- Level last stretch of a vibrating bowl's track; it must pass 6 mm discs on in single file.
- Datum: bowl axis; x right, y to the rear, heights from the bowl's underside.
- Start: a 10 mm wide spiral arrives at x = 0 at the rear, between radii 75 and 85 mm, top at 64 mm.
- Support: the bowl wall's edge, radius 85 to 86.5 mm, at 62.5 mm.
- Outside: an upright band, inner radius 91 mm about (0, -6).
- Inside: a fence stands on the ledge, radius 80.5 to 82 mm about (0, -7.5), from the front round to 60°.
- End: a chute begins at x = 19 at the front, floor at 64 mm.
- Discs travel clockwise; surplus ones should fall back into the bowl.
- Twist: 0.2° each way at about 100 Hz. 20 a year.

Support at 62.5 mm and running height at 64 mm leave 1.5 mm, so the ledge is flat 1.5 mm sheet. Being flat, it is simply cut by laser from 304 and welded in.

Its outer edge follows the band, 91 mm about a centre 6 mm forward, so the path swings out over the bowl wall as it nears the front. The inner edge keeps the spiral's 75 mm radius at first, then runs at 77.5 mm about the fence's centre. Along most of the fence that leaves 3 mm inside it, a foot for welding it on; toward the fence's rear end this foot tapers away.

Sorting happens near the start. A round bite of 25 mm radius at 76° leaves about 5.7 mm of ledge beside the band. A disc against the band has its centre 3 mm in and stays up. A second one beside it has its centre at 9 mm, over the gap, and drops back.

The sheet stops at x = 0 at the rear, where the spiral ends, and at x = 19 at the front, level with the chute's floor.

The part in CadQuery (millimetres):

```python
"""Bowl ledge. Its underside is z = 0 here, 62.5 mm above the bowl's underside."""

import math

import cadquery as cq

SHEET = 1.5
BOWL_R = 85
SPIRAL_W = 10
BAND_SHIFT = 6
FENCE_R = 82
FENCE_SHIFT = 7.5
DISH_R = 25
DISH_AT = 76
DISH_LEDGE = 5.5
CHUTE_X = 19


def disc(r, x=0, y=0):
    return cq.Workplane("XY").center(x, y).circle(r).extrude(SHEET)


def block(xs, ys):
    return (
        cq.Workplane("XY", origin=(xs[0], ys[0], 0))
        .rect(xs[1] - xs[0], ys[1] - ys[0], centered=False)
        .extrude(SHEET)
    )


dish_reach = BOWL_R - DISH_LEDGE - DISH_R
dish_x = dish_reach * math.cos(math.radians(DISH_AT))
dish_y = dish_reach * math.sin(math.radians(DISH_AT))

# the level end of the track, which swings out over the wall
ledge = (
    disc(BOWL_R + BAND_SHIFT, y=-BAND_SHIFT)
    .cut(disc(BOWL_R - SPIRAL_W))
    .cut(disc(FENCE_R - 3 * SHEET, y=-FENCE_SHIFT))
    .cut(disc(DISH_R, dish_x, dish_y))  # only a single file along the band gets past
    .cut(block((-2 * BOWL_R, 0), (-2 * BOWL_R, 2 * BOWL_R)))
    .cut(block((0, CHUTE_X), (-2 * BOWL_R, 0)))
)

result = ledge
```
